This housing holds the first joint drive of an underwater vehicle's right arm and hangs it under a deck, dry at 300 m; 12 a year. From the drive's front face, back along its axis, the drive has an 80 mm flange 2 mm thick, six radial M3 threads 60° apart at 6 mm, an O-ring at 10 to 12 mm on a 74 mm spigot, and electronics to 84 mm, reached through a screwed rear cover (M75 × 1, with a 73.5 × 1.5 O-ring). The deck lies 44 mm above the axis, with M6 screws 35 mm fore and aft at 26 and 74 mm and 5 mm pins between them at 50 mm; a cable socket with an M10 thread must face aft, where foam begins 46 mm from the axis, save for a channel that takes the plug and its cable, 58 to 78 mm back and from the deck down to 2 mm above the axis, and the arm loads the housing with up to 64 Nm about the drive's axis or about a fore-and-aft one.

Barrel and foot are one piece of 6061-T6, so no joint has to seal or carry the 64 Nm. The outside is milled from both ends, then bore, seal lands and cover thread are finished on the lathe.

The barrel is 82 mm across. Between 16 and 84 mm it grows into a block with a flat top for the deck and a flat aft side for the socket, 42 mm from the axis.

The fore-and-aft axis is the worse, with only 48 mm between screws: 64 / 0.048 / 2 = 667 N on each M6 screw. At 35 mm off centre the holes pass beside the bore, so 13 mm of thread fits without piercing the dry room.

The bore is widened to 78 mm along the gear to save weight. That leaves 3 mm of wall, at 3 × 42 / 3 = 42 MPa. At the mouth the 74 mm bore is 0.8 mm wider, so the O-ring passes the screw holes uncut. A small M4 vent serves leak tests.

CAD program (CadQuery, mm):

```python
"""Shoulder housing right. Barrel of the pitch drive, with the block that hangs under the deck; the port faces aft (+x)."""

import cadquery as cq

BARREL_D, BLOCK_R, BARREL_L, BLOCK_H = 82, 42, 95, 44
FOOT_SCREWS = [(x, z) for x in (-35, 35) for z in (26, 74)]
FOOT_DOWELS = [(-35, 50), (35, 50)]
ARM_PORT = (14, 68)
ARM_VENT = (20, 40)
PITCH_RECESS = (17, 60)
LIP = 2
LOCK_Z = 6
STEP = 0.4
STEP_Z = 8.1
BORE = 74  # of the link that takes the drive
LOCKS = 6  # radial screws that hold it in its link


def stepped(r):
    """Corners of a bore from its mouth, past the screw holes, and down a cone to the O-ring's land."""
    return [(r + STEP + 0.2, LIP), (r + STEP, LIP + 0.5), (r + STEP, STEP_Z + 0.1), (r, STEP_Z + 1.2)]


def relief(r, floor, z0, z1):
    """Corners of a long recess that takes weight out of a wall."""
    return [(r, z0), (floor, z0), (floor, z1), (r, z1)]


def cover_seat(r, end):
    """Corners of a link's rear mouth, from the bore outward: relief, fine thread, O-ring land."""
    return [(r, end - 12.5), (r + 0.8, end - 12.5), (r + 0.8, end - 10.5), (r + 0.5, end - 10.5),
            (r + 0.5, end - 4.5), (r + 1, end - 4.5), (r + 1, end - 0.6), (r + 1.3, end)]


def turned(points):
    """A turned piece from half its section, as (radius, z) corners."""
    return cq.Workplane("XZ").polyline(points).close().revolve(360, (0, 0, 0), (0, 1, 0))


r = BORE / 2
room = turned([(0, LIP), *stepped(r), *relief(r, r + 2, *PITCH_RECESS), *cover_seat(r, BARREL_L), (0, BARREL_L)])

block = (
    cq.Workplane("XY", origin=(0, 0, 16))
    .moveTo(-BLOCK_R, BLOCK_H)
    .lineTo(BLOCK_R, BLOCK_H)
    .lineTo(BLOCK_R, 0)
    .threePointArc((0, -BLOCK_R), (-BLOCK_R, 0))
    .close()
    .extrude(68)
)

body = (
    cq.Workplane("XY", origin=(0, 0, LIP))
    .circle(BARREL_D / 2)
    .extrude(BARREL_L - LIP)
    .union(block)
    .cut(room)
)

# Countersunk radial holes for the M3 screws that hold the spigot
sink_r, clear_r = (2.24 * 3 + 2 * 0.25) / 2, 3.4 / 2
lock_l = (BARREL_D - BORE) / 2 + 0.3
lock = turned([(0, 0), (sink_r, 0), (clear_r, sink_r - clear_r), (clear_r, lock_l), (0, lock_l)])
lock = lock.rotate((0, 0, 0), (0, 1, 0), -90)
locks = (
    cq.Workplane("XY", origin=(0, 0, LOCK_Z))
    .polarArray(BARREL_D / 2, 0, 360, LOCKS)
    .eachpoint(lock.val(), True)
)

# M6 threads and 5 mm dowel holes in the foot, with drill points
screw = turned([(0, 0), (3, 0), (3, 13), (2.5, 13), (2.5, 14.6), (0, 16.1)])
dowel = turned([(0, 0), (2.5, 0), (2.5, 8), (0, 9.5)])
foot = cq.Workplane("XZ", origin=(0, BLOCK_H, 0))
screws = foot.pushPoints(FOOT_SCREWS).eachpoint(screw.val(), True)
dowels = foot.pushPoints(FOOT_DOWELS).eachpoint(dowel.val(), True)

# M10 port and M4 vent, through to the bore
aft = cq.Workplane("YZ", origin=(BLOCK_R, 0, 0))
port = aft.pushPoints([ARM_PORT]).circle(10 / 2).extrude(-11)
vent = aft.pushPoints([ARM_VENT]).circle(4 / 2).extrude(-13)

result = body.cut(locks).cut(screws).cut(dowels).cut(port).cut(vent)
```
